Design the link that sets the belt tension of a nail machine. The motor stands on a hinged base, and lowering the base's free end tightens the belts. Datum: the axis of a cross screw in that free end; z points up.

- Cross screw: 10 mm in diameter, sloping at 15° to the horizontal. It levels out by up to 9° as the belts stretch. Its head begins 11.5 mm from the link's axis.
- Fixed shelf: 6.4 mm thick, underside at z 70, with a 13.5 mm hole above the screw.
- Setting: at least 55 mm down, with ordinary spanners, and locked in both directions. For new belts the shelf is unscrewed.
- Load: at starting the belts push the link upward with 1,850 × 156 / 336 = 860 N. With the belts off, it holds part of the motor's weight.
- The machine vibrates for 4,000 hours a year.
- 120 are needed a year.

The link has to push and pull, and to be set without steps. A threaded rod with a nut on each side of the shelf does both. It is turned from C45 and threaded M12. On a core of 76 mm², 860 N gives 11 N/mm². The sloping screw also pushes the rod sideways, without friction by 860 × tan 15° = 230 N. The lower nut holds the rod 59 mm above the screw, so the core, with a section modulus of 94 mm³, is bent with 145 N/mm². That makes 156 N/mm² in all. As the motor is lowered, the screw levels out and bears only on the rim of the hole, 9 mm off the rod's axis, which bends the rod further the same way. The worst is near a slope of 10°: the belts then push with 1,850 × 173 / 336 = 950 N, and sideways with 168 N, 86 mm below the nut. The bending is (168 × 86 + 950 × 9) / 94 = 245 N/mm², and the whole 257. C45 yields at about 300, so the rod holds, but with little to spare.

The thread runs from z 17 to the rod's end at z 146. Above the shelf and its nut, about 59 mm of it is left for lowering the motor, 4 mm more than needed. A rod that ended at z 136 would fall 6 mm short.

The lower end is an 18 mm head with a cross hole, drilled at the screw's 15°. The hole is 13 mm wide for a 10 mm screw, so the screw can level out by over 10° before it binds, and the rod needs no joint. A 12.5 mm hole would bind at 8.8°, just short of the 9° needed. The belts press the screw against the top of the hole, where the metal is solid. The 2.5 mm left at each side carries only the motor's weight.

The part in build123d (millimetres):

```python
"""Tension rod."""

from build123d import *

MOTOR_TILT = 15
TENSION_EYE_D = 13
X, Y, Z = Vector(1, 0, 0), Vector(0, 1, 0), Vector(0, 0, 1)
ADD = Mode.ADD
CUT = Mode.SUBTRACT


def outline(corners, plane=Plane.XY):
    """A polygon; a third number rounds its corner."""
    with BuildSketch(plane) as sketch:
        Polygon(*[c[:2] for c in corners], align=None)
        for u, v, r in (c for c in corners if len(c) > 2 and c[2]):
            fillet(sketch.vertices().sort_by_distance((u, v, 0))[0], r)
    return sketch.sketch


def turned(profile, mode=ADD, axis=Z):
    """A profile of (radius, length) turned about an axis through the origin."""
    plane = Plane.YX if axis == X else Plane.XY if axis == Y else Plane.XZ
    revolve(outline(profile, plane), Axis((0, 0, 0), axis), mode=mode)


with BuildPart() as rod:
    turned([(0, -17), (8, -17), (9, -16), (9, 14), (6, 17), (6, 145), (5, 146), (0, 146)])
    with Locations(Rot(0, 90 + MOTOR_TILT, 0) * Pos((TENSION_EYE_D - 10) / 2, 0, 0)):  # the belts pull the screw against its top
        Cylinder(TENSION_EYE_D / 2, 40, mode=CUT)

result = rod.part
```
